An extension spring lifts the forearm in an arm support. Its coil is cut from close-wound stock and has no end loops, so each end needs a fitting that joins it to a hinge pin. One design serves both ends; 400 are needed a year.

From the pin's centre, along the spring:
- the pin is 4 mm, in a slot 2.5 mm wide;
- a thin guard sleeve starts at 6.5 mm. Its end wall is 1.5 mm thick with an 8.1 mm hole, and it is slid on from the pin's side and glued;
- the fitting ends at 14 mm. There the lower one holds a damper by an M4 stud, 4 mm long, and the upper one is struck by the damper's 9 mm cap.

The coil is right-hand, of 1.9 mm wire, 15.5 mm outside and 11.7 mm inside. It pulls with up to 145 N; the damper pushes with up to 330 N.

With no loops to hook, the coil itself becomes the nut. I cut a 13 mm thread of 2 mm pitch, three turns long, and screw the last three coils onto it. The wire sits 0.65 mm deep in the groove, and a 0.7 mm chamfer starts it.

Behind the thread, an 8 mm stem carries the sleeve from 6.5 to 8 mm. The eye is no wider than the stem, so the sleeve slides over it. It is flatted to 2 mm, with 0.25 mm free at each side in its slot, and has a 4.2 mm hole. The metal beside the hole is 7.4 mm², so 145 N gives 20 MPa.

An M4 hole in the end, tapped 5.1 mm deep, takes the damper's stud. On the upper eye it stays empty, and the damper's cap lands on the face round it. All this is turned on one axis from 303 bar, then flatted and cross-drilled. Stainless on a stainless pin can gall, so the eye is greased.

The model, in OpenSCAD:

```openscad
// Spring eye. Origin on the anchor pin, which lies along y; the thread for the coil points along z.

$fn = 96;

PITCH = [[2.5, 0.45], [3, 0.5], [4, 0.7], [5, 0.8], [6, 1], [8, 1.25], [13, 2]];
SLEEVE_GAP = 6.5;  // from a pin's centre to its sleeve
SLEEVE_END = 1.5;
EYE_T = 2;
EYE_W = 8;
EYE_HOLE = 4.2;
EYE_THREAD = 13;  // the coil has no loops: three dead turns at each end are screwed onto an eye
EYE_TURNS = 3;
EYE_LEAD = 0.7;
EYE_SHOULDER = SLEEVE_GAP + SLEEVE_END;
EYE_PLUG = EYE_TURNS * lookup(EYE_THREAD, PITCH);
EYE_L = EYE_SHOULDER + EYE_PLUG;
EYE_TAP = 5.1;  // for the damper's stud
EYE_DRILL = 6.3;
DAMPER_STUD = 4;
eps = 0.01;

// A solid of revolution about z from its (diameter, z) outline.
module turned(outline) {
    rotate_extrude()
        polygon([for (p = outline) [p[0] / 2, p[1]]]);
}

// The room of a blind tapped hole that goes down from z = 0.
module blind_tap(d, thread, drill) {
    core = d - lookup(d, PITCH);
    turned([
        [0, eps], [d, eps], [d, -thread], [core, -thread],
        [core, -drill], [0, -drill - core / 2 * tan(20)]
    ]);
}

module eye() {
    ball = [for (i = [0 : 24]) let (a = -90 + i * 90 / 24) EYE_W * [cos(a), sin(a) / 2]];

    difference() {
        turned(concat(ball, [
            [EYE_W, EYE_SHOULDER],
            [EYE_THREAD, EYE_SHOULDER],
            [EYE_THREAD, EYE_L - EYE_LEAD],
            [EYE_THREAD - 2 * EYE_LEAD, EYE_L],
            [0, EYE_L]
        ]));

        for (side = [-1, 1])
            translate([0, side * (EYE_T + EYE_W) / 2, SLEEVE_GAP - EYE_W])
                cube([2 * EYE_W, EYE_W, 2 * EYE_W], center = true);

        rotate([90, 0, 0])
            cylinder(d = EYE_HOLE, h = 2 * EYE_W, center = true);

        translate([0, 0, EYE_L])
            blind_tap(DAMPER_STUD, EYE_TAP, EYE_DRILL);
    }
}

eye();
```
